- Rear half of a toy robot's head, which turns on the neck. Datum: the upright plane through the neck's axis, where the front half meets it; heights from the floor.
- Front half: two 5.5 mm posts end 16 mm in front of the plane, 24 mm to each side, 254 mm high, for 2.6 mm screws. Along the seam, except at the head's underside, a lip reaches 1 mm behind the plane; it begins 0.8 mm under the skin.
- Torso: closes round the neck with a 20.4 mm bore and squeezes a rubber ring of 1.5 mm cord, 191.6 mm high. Stops behind the neck stand 13.1 mm to each side. The head must stop at 45 degrees, and four wires pass.
- Light plate: four seats, 9.1 mm in front of the plane, 12 mm to each side, 214.5 and 242 mm high. It needs backing when the face is pushed with 110 N.
- Ear lenses: legs end 1.2 mm behind the plane, 45 mm to each side, and bring 50 N.
- A child may lift the toy by its head with 90 N. 100,000 a year.

Everything this half supports lies in front of it, so I mould it in ABS to open straight back, with all supports along that line.

Four round props, 2.8 mm at the tip, reach the light plate. A 110 N push gives each 28 N. They are about 45 mm long, and even at tip size throughout they would buckle only at π² x 2,200 x 3.0 / (0.7 x 45)² = 66 N. A 1.2 mm rib in each ear backs the lens's legs.

Half of the neck peg belongs to this piece. It is 20 mm across, with an 18 mm groove for the rubber ring, a 14 mm bore for the wires and a 25 mm flange that keeps the head in. With both halves the groove has 100 mm² of section, so 90 N is under 1 MPa. The floor round the peg is thickened from 1.5 to 2.9 mm, as the pull bends it there.

A lug 7 mm wide reaches 17 mm back and meets the stops at 45 degrees. Two deep wells let short screws reach the front's posts.

The part in FreeCAD (millimetres):

```python
"""Helmet back. Four props back the light baffle against a push on the visor, and a rib in each pod backs the ear lens. All of the back."""

import math
import FreeCAD as App
import Part
from FreeCAD import Vector

WALL = 1.5
THIN = 1.2  # ribs and small hidden walls
LAP, LIP, REBATE = 1, 0.8, 0.7  # lapped seams: the lip's height, and how far under the skin lip and rebate begin
PLAY = 0.2
DRAFT = 0.7  # on posts, ribs and hidden walls
ROOT = 0.5
SCREW = dict(clear=2.9, well=5.8)  # 2.6 mm tapping screws, in the shells
NECK = 199
HELMET_ROWS = [(z, a, 0.9 * a, 2.45) for z, a in [(198, 19), (200.3, 26.3), (205.5, 34.2), (212, 39.4), (220, 42.2), (230, 43.2), (240, 43), (248, 41.6), (255, 38.4),
                                                  (263, 32), (268.5, 24), (272, 15.5), (274, 7)]]
CREST_Z, CREST = 247, [(11.4, 19), (9.6, 29.6, 0.8), (7.4, 30.3), (6.9, 31.7, 0.8)]  # its axis; x and radius
CREST_TOP, CREST_PAD, CREST_PAD_Z, CREST_PAD_HIGH = 33, 15.5, 261, 0.9
EAR_Z, EAR_HALF, EAR_OUT, EAR_DEEP = 230, 17.7, 53.2, 10
BAFFLE_Y = -8.6
BAFFLE_PROPS, PROP_D, PROP_SEAT = [(s * 12, z) for s in (1, -1) for z in (214.5, 242)], 2.8, 0.5  # behind the rims of the light wells
EAR_RIB_X = 45
HELMET_SCREWS, HELMET_JOINT = [(24, 254), (-24, 254)], -16
NECK_PEG, NECK_SEAT, NECK_BORE, NECK_FLANGE, NECK_RING_Z = 10, 9, 7, 12.5, 191.6  # radii
SOLE = (10, 21, 1.4)  # the floor is thicker round the peg, for a pull on the head: half widths at its top and foot, and height
NECK_LUG = (13.5, 3.5)
FAR = 400


def tan(degrees):
    return math.tan(math.radians(degrees))


def both(half):
    """An outline from its right half, which is listed upward."""
    return [*half, *((-p[0], *p[1:]) for p in reversed(half) if p[0])]


def box_points(u0, u1, v0, v1, radius=0):
    return [(u0, v0, radius), (u1, v0, radius), (u1, v1, radius), (u0, v1, radius)]


def outline(points, inset=0.0, y=0.0):
    """A closed wire across the y axis, moved in by inset. A point is (x, z), (x, z, corner radius), or (x, z, "arc") in the middle of an arc."""
    spots = [Vector(p[0], y, p[1]) for p in points]
    turn = math.copysign(1, -sum(a.cross(b).y for a, b in zip(spots, spots[1:] + spots[:1])))
    corners = []
    for k, (p, spot) in enumerate(zip(points, spots)):
        a = (spot - spots[k - 1]).normalize()
        b = (spots[(k + 1) % len(spots)] - spot).normalize()
        spot = spot + Vector(-a.z - b.z, 0, a.x + b.x) * (turn * inset / (1 + a.dot(b)))
        kind, bend = p[2] if len(p) > 2 else 0, a.getAngle(b)
        if kind and kind != "arc":
            radius = max(kind - inset * turn * math.copysign(1, -a.cross(b).y), 0.2)
            reach = radius * math.tan(bend / 2)
            middle = spot + (b - a).normalize() * (radius / math.cos(bend / 2) - radius)
            corners.append([spot - a * reach, middle, spot + b * reach])
        else:
            corners.append([spot, None] if kind else [spot])
    edges = []
    for k, corner in enumerate(corners):
        after = corners[(k + 1) % len(corners)]
        if len(corner) == 3:
            edges.append(Part.Arc(*corner).toShape())
        if len(corner) == 2:
            edges.append(Part.Arc(corners[k - 1][-1], corner[0], after[0]).toShape())
        elif len(after) != 2 and (after[0] - corner[-1]).Length > 1e-6:
            edges.append(Part.makeLine(corner[-1], after[0]))
    return Part.Wire(edges)


def oval(a, b, full, z, start):
    """A closed curve of half axes a and b, interpolated from the angle start: an ellipse if full is 2."""
    points = []
    for k in range(20):
        t = math.radians(start + 18 * k)
        r = (abs(math.cos(t)) ** full + abs(math.sin(t)) ** full) ** (-1 / full)
        points.append(Vector(a * r * math.cos(t), b * r * math.sin(t), z))
    curve = Part.BSplineCurve()
    curve.interpolate(Points=points, PeriodicFlag=True, Parameters=[float(k) for k in range(21)])
    curve.setOrigin(1 + (252 - start) // 18)  # keeps the seam in front, off the back half
    return Part.Wire([curve.toShape()])


def prism(points, start, end, draft, inset=0.0, true_at=None):
    """An outline drawn along y. It narrows by draft from start to end, and has its own size at true_at, or else at start."""
    true_at = start if true_at is None else true_at
    return Part.makeLoft([outline(points, inset + tan(draft) * (y - true_at), y) for y in (start, end)], True, True)


def rod(at, d, start, end):
    """A round bar along y of diameter d at start, which widens by DRAFT toward end."""
    base, along = Vector(at[0], start, at[1]), Vector(0, 1, 0)
    cone = Part.makeCone(d / 2, d / 2 + tan(DRAFT) * (end - start), end - start, base, along)
    return cone.rotated(base, along, 101)  # keeps the seam off the axes


def pair(solid):
    return [solid, solid.mirror(Vector(0, 0, 0), Vector(1, 0, 0))]


def even(rows, count):
    """Rows at even steps, on curves that pass through the given ones and never overshoot them."""
    steps = [math.hypot(b[0] - a[0], max(abs(b[1] - a[1]), abs(b[2] - a[2]))) for a, b in zip(rows, rows[1:])]
    rates = [[(v - u) / h for u, v in zip(a, b)] for a, b, h in zip(rows, rows[1:], steps)]
    slopes = [rates[0], *([2 * p * q / (p + q) if p * q > 0 else 0 for p, q in zip(a, b)] for a, b in zip(rates, rates[1:])), rates[-1]]
    run, out = [0], []
    for h in steps:
        run.append(run[-1] + h)
    for i in range(count):
        s = i * run[-1] / (count - 1)
        k = min(sum(s > r for r in run[1:]), len(steps) - 1)
        t, h = (s - run[k]) / steps[k], steps[k]
        out.append([(1 + 2 * t) * (1 - t) ** 2 * a + t * (1 - t) ** 2 * h * p + t * t * (3 - 2 * t) * b + t * t * (t - 1) * h * q
                    for a, b, p, q in zip(rows[k], rows[k + 1], slopes[k], slopes[k + 1])])
    return out


def sunk(rows, inset):
    """The rows of the surface that lies inset under that of rows."""
    out = []
    for k, (h, a, b, full) in enumerate(rows):
        low, high = rows[max(k - 1, 0)], rows[min(k + 1, len(rows) - 1)]
        slopes = [(high[i] - low[i]) / (high[0] - low[0]) for i in (1, 2)]
        lift = inset * sum(slopes) / 2 / math.hypot(1, sum(slopes) / 2)
        out.append((h + lift, *(size + s * lift - inset * math.hypot(1, s) for size, s in zip((a, b), slopes)), full))
    return out


def skull(inset, start=252):
    rows = sunk(even(HELMET_ROWS, 19), inset)
    return Part.makeLoft([oval(a, b, full, z, start) for z, a, b, full in rows], True, False, False, 8)


def crest(inset):
    half = [(x - inset, r - inset, *more) for x, r, *more in CREST[1:]]
    if inset:
        half = [(half[0][0], half[0][1] - 0.2), half[-1][:2]]
    section = both([(CREST[0][0] - inset, CREST[0][1]), *half, (0, CREST_TOP - inset, "arc")])
    face = Part.Face(outline([(x, CREST_Z - r, *more) for x, r, *more in section]))
    ring = face.revolve(Vector(0, 0, CREST_Z), Vector(1, 0, 0), 360)
    return ring.common(Part.makeBox(2 * FAR, 2 * FAR, FAR, Vector(-FAR, -FAR, CREST_PAD_Z)))


def ear_outline(inner, outer, half, corner):
    """Straight toward the head, bowed outside."""
    return [(inner, EAR_Z - half), (outer - 1.8, EAR_Z - half, corner), (outer + 0.4, EAR_Z, 2 * half),
            (outer - 1.8, EAR_Z + half, corner), (inner, EAR_Z + half)]


def ear_pod(inset):
    """The back of the left pod."""
    pod = prism(ear_outline(30, EAR_OUT, EAR_HALF, 7), -4, EAR_DEEP - inset, 2, inset, true_at=0)
    end = max(pod.Faces, key=lambda face: face.CenterOfMass.y)
    return pod.makeFillet(2.3 - inset, end.Edges)


def helmet_form(inset):
    """The form of the back half."""
    body = skull(inset).common(prism(box_points(-60, 60, NECK + 0.3, 300), -45, 45, 1, inset, true_at=0))
    return body.multiFuse([crest(inset), *pair(ear_pod(inset))])


def neck_peg():
    """The back half of the peg that turns in the collar, with the groove for its friction ring."""
    z = NECK_RING_Z
    # the bore is cut later, through peg and floor
    points = [(NECK_BORE - 5.5, NECK + 0.9), (NECK_BORE - 5.5, z - 4.3), (NECK_FLANGE, z - 3.3), (NECK_FLANGE, z - 1.3), (NECK_SEAT, z - 1), (NECK_SEAT, z + 1),
              (NECK_PEG, z + 1.1), (NECK_PEG, NECK + 0.9)]
    section = Part.Face(Part.makePolygon([Vector(r, 0, h) for r, h in points + points[:1]]))
    return section.revolve(Vector(0, 0, 0), Vector(0, 0, 1), 180)


def neck_lug():
    """A round-ended tab on the peg's flange."""
    reach, r = NECK_LUG
    sides = Part.makePolygon([Vector(-r, reach, 0), Vector(-r, 0, 0), Vector(r, 0, 0), Vector(r, reach, 0)])
    end = Part.Arc(Vector(r, reach, 0), Vector(0, reach + r, 0), Vector(-r, reach, 0)).toShape()
    tab = Part.Face(Part.Wire([*sides.Edges, end])).extrude(Vector(0, 0, NECK))
    return tab.common(prism(box_points(-5, 5, NECK_RING_Z - 2.9, NECK_RING_Z - 1.2), NECK_SEAT + 1, 20, 1))


def is_root(edge):
    """Whether a well, a prop or a rib meets the inside of the shell there."""
    p = edge.CenterOfMass
    if abs(abs(p.x) - EAR_RIB_X) < 0.8 and abs(p.z - EAR_Z) < EAR_HALF - 1:
        return 2 < p.y < EAR_DEEP - WALL + 0.1
    near = any(math.hypot(p.x - x, p.z - z) < 5 for x, z in BAFFLE_PROPS + HELMET_SCREWS)
    return near and min(v.Y for v in edge.Vertexes) > 2


# The hollow half, with a rebate along the seam
floor = NECK + 0.3 + WALL
back = helmet_form(REBATE)
seam = Part.makeBox(2 * FAR, 2 * LAP + PLAY, FAR, Vector(-FAR, -LAP, floor + 2))
helmet = helmet_form(0).common(Part.makeBox(2 * FAR, FAR, 2 * FAR, Vector(-FAR, 0, -FAR)))
helmet = helmet.cut(back.common(seam)).cut(helmet_form(WALL))

# Sole, crest pad, ear bars, neck peg and lug
sole = prism(both([(SOLE[1], floor - 0.3), (SOLE[0], floor + SOLE[2])]), 0, 40, -1.5).common(helmet_form(LIP))
pad = skull(-CREST_PAD_HIGH, 108).common(prism(box_points(-CREST_PAD, CREST_PAD, CREST_PAD_Z, 290, 7), 0, 50, 1, true_at=20))
pad = pad.cut(skull(REBATE / 2)).cut(crest(LIP - 0.2))
bar = prism(ear_outline(EAR_OUT - 4, EAR_OUT + 0.7, EAR_HALF - 6, 2), 0, 3.5, 3).cut(helmet_form(REBATE / 2))
helmet = helmet.multiFuse([sole, pad, *pair(bar), neck_peg(), neck_lug()]).removeSplitter()
bore = Part.makeCylinder(NECK_BORE, 18, Vector(0, 0, NECK - 13))
helmet = helmet.cut(bore.rotated(Vector(0, 0, 0), Vector(0, 0, 1), -90))

# Screw wells, props and ribs, cut off where they reach into the wall
wells = [rod(at, SCREW["well"] + 2 * THIN, HELMET_JOINT, 45) for at in HELMET_SCREWS]
props = [rod(at, PROP_D, BAFFLE_Y - PROP_SEAT + 0.05, 45) for at in BAFFLE_PROPS]
ribs = pair(prism(box_points(EAR_RIB_X - THIN / 2, EAR_RIB_X + THIN / 2, EAR_Z - EAR_HALF, EAR_Z + EAR_HALF), LAP + PLAY, EAR_DEEP, -DRAFT))
helmet = helmet.multiFuse([solid.common(back) for solid in wells + props + ribs]).removeSplitter()
helmet = helmet.makeFillet(ROOT, [edge for edge in helmet.Edges if is_root(edge)])

# The room for a screw and its driver: the head bears one wall short of the well's tip
for at in HELMET_SCREWS:
    helmet = helmet.cut(rod(at, SCREW["well"], HELMET_JOINT + WALL, 45))
    helmet = helmet.cut(Part.makeCylinder(SCREW["clear"] / 2, WALL + 1.5, Vector(at[0], HELMET_JOINT - 1, at[1]), Vector(0, 1, 0)))

result = helmet
Part.show(result)
```
